The feeder box of a survey robot works outdoors, among falling grit and rain. Its top needs a cover between the welded frame and a thick plate that carries the spring-loaded upper track.

Datum: middle of the frame's top, x along the box, y across.

- Frame: 600 × 340 mm outside, of square tube with 4 mm corner radii.
- Plate above: 590 × 220 × 15 mm, centred.
- Eight M6 bolts pass from plate to frame at x = ±285, y = ±30 and ±95.
- Two springs, 24 mm outside, press on the plate's underside at (-135, 0) and (-5, 0). They must pass freely.
- The cover carries only the bolts' clamping.
- Five a year.

The cover is clamped, not loaded, so it is flat 5052 sheet, 1.5 mm thick, with its outline and every hole cut by laser in one go.

It measures 592 × 332 mm. That is the frame less its 4 mm corner radii, so the sheet ends where the tubes' flat tops end and no edge overhangs. The corners are rounded to 3 mm.

The eight plate bolts go through 6.6 mm holes and hold the cover too; it needs no screws of its own. Its long edges simply lie on the side tubes.

The springs must bear on the plate and not on thin sheet. Two 28 mm holes let them through with 2 mm all round, at 135 and 5 mm to one side of the middle. They make the sheet one-handed end for end, which the fitter must watch.

The model, in FreeCAD:

```python
"""Roof."""

import FreeCAD as App
import Part
from FreeCAD import Vector

CLEAR = {6: 6.6}
BOX_W = 340
BOX_L = 600
TUBE = 30
TUBE_R = 4
PANEL_T = 1.5
TOP_BOLTS = (-95, -30, 30, 95)
ROD_PITCH = 130
SPRING_D = 24
IDLER_X, TRACK_L = 80, 300
TRACK_MID = IDLER_X + TRACK_L / 2

TOP_SCREWS = [(s * (BOX_L - TUBE) / 2, y) for s in (-1, 1) for y in TOP_BOLTS]
RODS = [(-ROD_PITCH / 2, 0), (ROD_PITCH / 2, 0)]
TOP_RODS = [(x + TRACK_MID - BOX_L / 2, y) for x, y in RODS]  # from the middle of the box


def panel(length, width, holes):
    plate = Part.makeBox(length, width, PANEL_T, Vector(-length / 2, -width / 2, 0))
    corners = [e for e in plate.Edges if e.BoundBox.ZLength > PANEL_T / 2]
    plate = plate.makeFillet(3, corners)
    drills = [
        Part.makeCylinder(d / 2, PANEL_T + 2, Vector(x, y, -1))
        for d, places in holes
        for x, y in places
    ]
    return plate.cut(drills)


roof = panel(BOX_L - 2 * TUBE_R, BOX_W - 2 * TUBE_R, [(CLEAR[6], TOP_SCREWS), (SPRING_D + 4, TOP_RODS)])

result = roof
Part.show(result)
```
